The ball screw in our electric leg is held at its foot only. With the leg drawn in, about 570 mm of it stands free beyond the nut, inside the hollow rod, and it can turn at up to 3,000 rpm. Please design the piece that steadies its tip.

The tip is a 20 mm journal, 20 mm long, between the screw's 32 mm shoulder and a circlip. The rod's bore is 36 mm and closed at its far end. It slides past the tip over 500 mm at up to 0.5 m/s, so air has to get by. There is some grease, but nobody can reach the place for service. The side load is only the screw's own whip. Sixty a year.

A plain sleeve of acetal does this: it slides on steel with little grease and cannot score the rod. It is turned from rod.

The outside is 35.6 mm, so the tip, with its own play in the sleeve, can wander only 0.25 mm before the rod catches it. The bore is 20.1 mm and the length 19.9 mm, which leaves 0.1 mm of play on the journal's diameter and 0.1 mm between shoulder and circlip. The sleeve can therefore stay still or turn as friction decides. The outer edges have 1 mm chamfers so that it enters the rod easily.

Three 4 mm air holes lie on a 28 mm circle. The 32 mm shoulder covers most of their lower ends, so I don't count on them. The gap round the sleeve is about 22 mm². At 0.5 m/s the air in it moves at 1,018 × 0.5 / 22 = 23 m/s, which is harmless.

CAD program (CadQuery, mm):

```python
"""Tip support. z runs up the leg from the centre of its lower joint; the screw's 32 mm shoulder, on which the sleeve stands, is at z = 1002."""

import cadquery as cq

THRUST_W = 17
THRUST_Z = 193
SCREW_L = 775
TIP_D = 20
TIP_L = 20
SCREW_Z = THRUST_Z + 2 * THRUST_W
TIP_Z = SCREW_Z + SCREW_L
ROD_BORE = 36

support = (
    cq.Workplane("XY", origin=(0, 0, TIP_Z))
    .circle((ROD_BORE - 0.4) / 2)
    .extrude(TIP_L - 0.1)
    .edges("%CIRCLE")
    .chamfer(1)
    .faces(">Z")
    .workplane(origin=(0, 0, 0))
    .hole(TIP_D + 0.1)
    .edges("%CIRCLE")
    .edges(cq.selectors.RadiusNthSelector(0))
    .chamfer(0.5)
    .faces(">Z")
    .workplane(origin=(0, 0, 0))
    .polarArray(14, 0, 360, 3)
    .hole(4)
)

result = support
```
